This short shaft joins a switch's handle to its first rotor, ends the travel after 90 degrees and works the rest positions; yearly need 30,000. From its inner end, a moulded spigot of 14.5 x 12.5 mm with 1.5 mm corners enters 9 mm deep. Fixed stops lie between radii of 11 and 15 mm, up to 5 mm, in two tracks of 114 degrees. Two sprung rollers, 7 mm in diameter and 5 mm wide, press from opposite sides at 9 mm. Their centres rest at a radius of 15 mm in ON with 250 N and 16 mm in OFF with 325 N, and may move out to 16.4 mm. They must hold with about 4 and 2.4 N m. A 20 mm bush spans 13 to 21 mm. A 4 mm lever with a 14.1 x 12.1 mm hole sits at 22.5 mm, held by an M6 screw. The hand can apply 18 N m. Angles in ON, seen from the handle and counted counterclockwise from the right: the rollers stand at -9 and 171 degrees, the middles of the tracks at 81 and 261, the spigot's 14.5 mm side lies along 50.4 and the lever hole's 14.1 mm side along 135. OFF is 90 degrees clockwise from there.

Every feature is an outline extruded along the axis, which suits pressing and sintering: one punch a level, no undercuts. The thread is tapped, and lobes and lugs are hardened against rollers and stops.

- **Lugs:** two, 24 degrees wide and 15 mm in radius. In tracks of 114 degrees they allow 90.
- **Lobes:** from 5.3 to 12.7 mm, with crowns at 12.9 mm, which puts a roller's centre at 16.4 mm. The ON flank meets the roller at 28 degrees: 2 x 250 N x tan 28° x 15 mm = 4.0 N m. The OFF flank has 13 degrees: 2.4 N m.
- **Socket:** 9.5 mm deep, in a 21.8 mm hub. The wall is 1.9 mm at the corners.
- **Outer end:** a 19.9 mm journal runs in the bush. The 14 x 12 mm key is 3.7 mm long, shorter than the lever is thick, so the screw clamps the lever and not the key.

CAD program (build123d, mm):

```python
"""Cam. Its hub and lugs run in the detent housing and its journal in the bush; it drives the nearest rotor's spigot."""

from math import atan2, cos, degrees, radians, sin
from build123d import *

DRAFT, POCKET_DRAFT, PLAY, FIT = 0.5, 1, 0.3, 0.1
PITCH = 44
SWING = 90
BODY_L = 145
CAP_DEEP = 8
JOURNAL = 21.8
SPIGOT = (14.5, 12.5)
KEY_R = 1.5
SOCKET_AT = 13.5
SOCKET_DEEP = 9.5
CAM_D = 30
LUG_ANGLE = 24
PEAK_R = 2.5
LIFT = 1.4
DETENT_TILT = -9  # turns the lobes and lugs to the rollers' line
ROLLER_D = 7
ROLLER_AT = 15
ON_FLANK, OFF_FLANK = (ROLLER_AT, 28, 8.5), (16, 13, 12.2)  # a roller's place, its pressure angle there, and the flank's radius
SHEET = 2
BRACKET_AT = BODY_L / 2 - SHEET
CAM_AT = PITCH + SOCKET_AT
HANDLE_AT = 82
HANDLE_ANGLE = 90 + SWING / 2
LEVER_T = 4
LEVER_KEY = (14, 12)
SCREW_D = 6
BUSH_BORE = 20
CAM_SHOULDER = HANDLE_AT - LEVER_T / 2 - CAM_AT
CAM_L = CAM_SHOULDER + LEVER_T - PLAY
LOBE_FROM, LOBE_TO = BRACKET_AT - CAP_DEEP + PLAY - CAM_AT, BRACKET_AT - PLAY - CAM_AT


def oblong(size, play=0, angle=0):
    """A drive key that can't be fitted a quarter turn out, so that the handle tells the truth."""
    with BuildSketch() as s:
        RectangleRounded(size[0] + play, size[1] + play, KEY_R + play / 2, rotation=angle)
    return s.sketch


def disc(d, at=(0, 0)):
    with BuildSketch() as s:
        with Locations(at):
            Circle(d / 2)
    return s.sketch


def sector(d, middle, angle):
    with BuildSketch() as s:
        Polygon((0, 0), *[(d * cos(radians(a)), d * sin(radians(a))) for a in (middle - angle / 2, middle, middle + angle / 2)], align=None)
        Circle(d / 2, mode=Mode.INTERSECT)
    return s.sketch


def twice(*shapes):
    """The shapes, and the same half a turn round the shaft."""
    with BuildSketch() as s:
        with PolarLocations(0, 2):
            add(shapes)
    return s.sketch


def sink(shape, start, end, draft=POCKET_DRAFT):
    """Cuts a drafted pocket into the piece in hand."""
    extrude(shape.moved(Pos(0, 0, start)), end - start, taper=draft, mode=Mode.SUBTRACT)


def spigot_outline(play=0):
    """It stands on a corner, so that all four flats leave the mould."""
    return oblong(SPIGOT, play, degrees(atan2(*[side - 2 * KEY_R for side in SPIGOT])))


def flank(roller_at, angle, radius):
    """The circle that a roller on the X axis touches at this pressure angle."""
    return Pos(roller_at, 0) * Rot(0, 0, 180 - angle) * disc(2 * radius, (radius + ROLLER_D / 2, 0))


def cam_outline(lobes=True):
    """Hub, two lugs and two lobes with round crowns: over the last degrees the rollers draw the lugs onto the ON or the OFF stops."""
    with BuildSketch() as lobe:
        add(flank(*ON_FLANK))
        add(flank(OFF_FLANK[0], -OFF_FLANK[1], OFF_FLANK[2]), rotation=SWING, mode=Mode.INTERSECT)
        Circle(ROLLER_AT + LIFT - ROLLER_D / 2, mode=Mode.INTERSECT)
        split(bisect_by=Plane.ZX)
        fillet(lobe.vertices().sort_by_distance((0, 0, 0))[-2:], PEAK_R)
    with BuildSketch() as s:
        add(twice(disc(JOURNAL), sector(CAM_D, 90 + SWING / 2, LUG_ANGLE)))
        fillet([v for v in s.vertices() if abs(v.Y) > 1], 0.5)
        if lobes:
            add(twice(lobe.sketch))
    return s.sketch.rotate(Axis.Z, DETENT_TILT)


with BuildPart() as p:
    extrude(cam_outline(lobes=False), LOBE_FROM)
    extrude(Plane.XY.offset(LOBE_FROM) * cam_outline(), LOBE_TO - LOBE_FROM)
    extrude(disc(JOURNAL), BRACKET_AT - CAM_AT)
    extrude(disc(BUSH_BORE - FIT), CAM_SHOULDER)
    extrude(oblong(LEVER_KEY, angle=HANDLE_ANGLE), CAM_L)
    sink(spigot_outline(FIT), 0, SOCKET_DEEP, DRAFT)
    Hole(SCREW_D / 2)

result = p.part
```
